This piece holds the sprung centre that supports a bobbin's outer end. Take the centre's resting tip as x = 0, with x pointing away from the bobbin. The centre lies on the bobbin's axis: 8.96 mm thick up to x 21, then a spring 8.2 across and 20 long, then a 5 mm stem whose 13 mm cap stops at x 45. It is pushed back 10 mm by hand, against 23 N. The piece is clamped by an M6 screw on a 9.96 mm bar, parallel to the bobbin and 53.3 mm from its axis. The bar ends at x 10 and has a flat that faces 65.4 degrees away from the direction of the bobbin, counter-clockwise as seen from the bar's outer end. A full bobbin is 56 mm across and ends near x 2. We make 300 a year.

The bar ends before the centre's spring begins, so the arm has to be cranked. Its hub sits on the bar under the bobbin, 20 mm inward of the tip. A neck 9.5 mm thick runs outward, 3 mm clear of a full bobbin, and turns up beyond its end to a barrel from x 14 to 45.

At the hub the thrust bends the neck with 23 × 42 = 970 N·mm, about 12 MPa. Ductile iron takes that and also forgives a knock, and sand casting gives the bent round shape directly. Round sections and domed ends let it draw from the mould.

The barrel is bored 9 mm for 27 mm, and a 5.2 mm hole continues for the stem; the step between them seats the spring. The hub is 23 long, bored 10, and tapped M6 at 65.4 degrees, so that tightening on the flat lines up the centre.

The part in CadQuery (millimetres):

```python
"""Right tail arm.

The origin is on the bar's axis, in the middle of the hub: the centre's resting tip is at x = 20 here.
x points away from the bobbin, y from the bar to the bobbin's axis.
"""

import cadquery as cq
from math import atan2, cos, degrees, hypot, radians, sin

CLAMP_M = 6
SPINDLE_Z = 232
BAR_Y = 27
BAR_Z = 186
FRONT_BAR_D = 10
BAR_FLAT = 4
FLAT_ANGLE = 55
TAIL_REACH, TAIL_ANGLE = hypot(BAR_Y, SPINDLE_Z - BAR_Z), degrees(atan2(SPINDLE_Z - BAR_Z, BAR_Y))
HUB_D, HUB_L, NECK_D, NECK_Y, NECK_X = 22, 23, 9.5, 17.5, 40
BARREL_D = 15.5
BARREL_X = (34, 65)
CENTRE_D = 9
BARREL_DEPTH = 27
STEM_HOLE = 5.2


def cast_hub(d, length, edge):
    """A cast hub along x; its ends are domed, so that it draws."""
    section = (
        cq.Sketch()
        .polygon([
            (-length / 2, 0),
            (length / 2, 0),
            (length / 2 - d / 40, d / 2),
            (d / 40 - length / 2, d / 2),
            (-length / 2, 0),
        ])
        .vertices(">Y")
        .fillet(edge)
    )
    return cq.Workplane("XY").placeSketch(section).revolve(360, (0, 0, 0), (1, 0, 0))


def is_neck_joint(edge):
    """The curves where the neck runs into the hub and the barrel."""
    box = edge.BoundingBox()
    at_hub = box.ymax < HUB_D / 2 + 1
    at_barrel = box.ymin > TAIL_REACH - BARREL_D / 2 - 1
    return edge.geomType() not in ("LINE", "CIRCLE") and (at_hub or at_barrel)


def tail_arm_casting():
    hub = cast_hub(HUB_D, HUB_L, 2)
    barrel = cast_hub(BARREL_D, BARREL_X[1] - BARREL_X[0], 2.5).translate((sum(BARREL_X) / 2, TAIL_REACH, 0))

    start, bend = 4, 11
    path = (
        cq.Workplane("XY")
        .moveTo(start, 0)
        .lineTo(start, NECK_Y - bend)
        .tangentArcPoint((start + bend, NECK_Y), relative=False)
        .lineTo(NECK_X - bend, NECK_Y)
        .tangentArcPoint((NECK_X, NECK_Y + bend), relative=False)
        .lineTo(NECK_X, TAIL_REACH)
    )
    neck = cq.Workplane("ZX", origin=(start, 0, 0)).circle(NECK_D / 2).sweep(path)

    return hub.union(barrel).union(neck).edges().filter(is_neck_joint).fillet(3)


# The clamp screw's place on the side of the hub
screw_turn = radians(180 - FLAT_ANGLE - TAIL_ANGLE)
screw_way = cq.Vector(0, cos(screw_turn), sin(screw_turn))
screw = cq.Plane(origin=screw_way * (BAR_FLAT + 8), xDir=(1, 0, 0), normal=screw_way)

bar_hole = cq.Workplane("YZ").circle(FRONT_BAR_D / 2).extrude(HUB_L, both=True)
screw_hole = cq.Workplane(screw).circle(CLAMP_M / 2).extrude(-12)

barrel_end = (BARREL_X[0], TAIL_REACH, 0)
centre_hole = cq.Workplane("YZ", origin=barrel_end).circle(CENTRE_D / 2).extrude(BARREL_DEPTH)
stem_hole = cq.Workplane("YZ", origin=barrel_end).circle(STEM_HOLE / 2).extrude(2 * BARREL_DEPTH)

result = (
    tail_arm_casting()
    .cut(bar_hole)
    .cut(screw_hole)
    .cut(centre_hole)
    .cut(stem_hole)
)
```
